Closes a stator slot after winding, so that no wire can reach the air gap or the steel.

- The slot is lined with 0.5 mm plastic. Inside the liner it is 3.8 mm wide at 39.8 mm from the motor's axis, and each flank leans out 7.5°
- Toward the axis, the liner has two lips with a 2.4 mm gap between them; the wedge bears on these lips
- The wires fill the slot behind it and press it toward the axis
- Along any surface, wire to steel must be at least 3.5 mm
- The liner is 205.5 mm long
- It is drawn in endways together with the coil
- 700 V DC link, 155 °C
- Yearly need: 72,000, 24 to a motor

A flat strip would close the gap, but it would overlap each lip by only (3.8 - 2.4) / 2 = 0.7 mm, far short of the 3.5 mm asked for. So the wedge is a channel. Its web lies on the lips, and two legs run 3.5 mm up the liner's flanks. A leakage path must go round the end of a leg, back down between leg and liner and across the lip: about 4 mm.

The legs lean with the flanks, so they lie flat on the liner, and the wires hold them there. The web needs little strength, as it spans only 2.4 mm, and 0.5 mm throughout leaves the room to the copper. Rounded corners fit the liner's bends and slide easily when the wedge is drawn in.

The section is constant, so it is extruded in PPSU, which stands 155 °C, and cut to the liner's 205.5 mm.

The part in CadQuery (millimetres):

```python
"""Slot wedge."""

import math
import cadquery as cq

SHEETS = 570
SHEET_T = 0.35
STACK_L = SHEETS * SHEET_T  # the stack is measured under pressure and made up to this length, within a sheet
SLOTS = 24
TOOTH_W = 5.6
SLOT_IN = 39.3
LINER_T, LINER_OVER, WEDGE_LAP = 0.5, 3, 3.5  # the wedge is a channel whose legs lap the liner


def lean(height, angle):
    return height * math.tan(math.radians(angle))


SLOT_LEAN = 180 / SLOTS  # of a slot's flank, since the teeth are parallel
WEDGE_IN = SLOT_IN + LINER_T
CREASE_R = LINER_T + 0.2


def slot_half(x, inset=0.0):
    """Half a slot's width at the distance x from the axis."""
    return lean(x, SLOT_LEAN) - (TOOTH_W / 2 + inset) / math.cos(math.radians(SLOT_LEAN))


LINER_L = STACK_L + 2 * LINER_OVER


def wedge_face(inset=0.0):
    """The wedge closes the slot from inside the liner: 4 of creepage from the wires to the iron."""
    start, tip = WEDGE_IN + inset, WEDGE_IN + WEDGE_LAP
    root, end = slot_half(start, LINER_T + inset), slot_half(tip, LINER_T + inset)
    return [(tip, -end), (start, -root), (start, root), (tip, end)]


channel = (
    cq.Workplane("XY")
    .polyline(wedge_face() + wedge_face(LINER_T)[::-1])
    .close()
    .extrude(LINER_L)
    # the creases inside the channel, then those outside
    .edges("|Z").edges("<<X[-2]").fillet(CREASE_R - LINER_T)
    .edges("|Z").edges("<X").fillet(CREASE_R)
)

result = channel
```
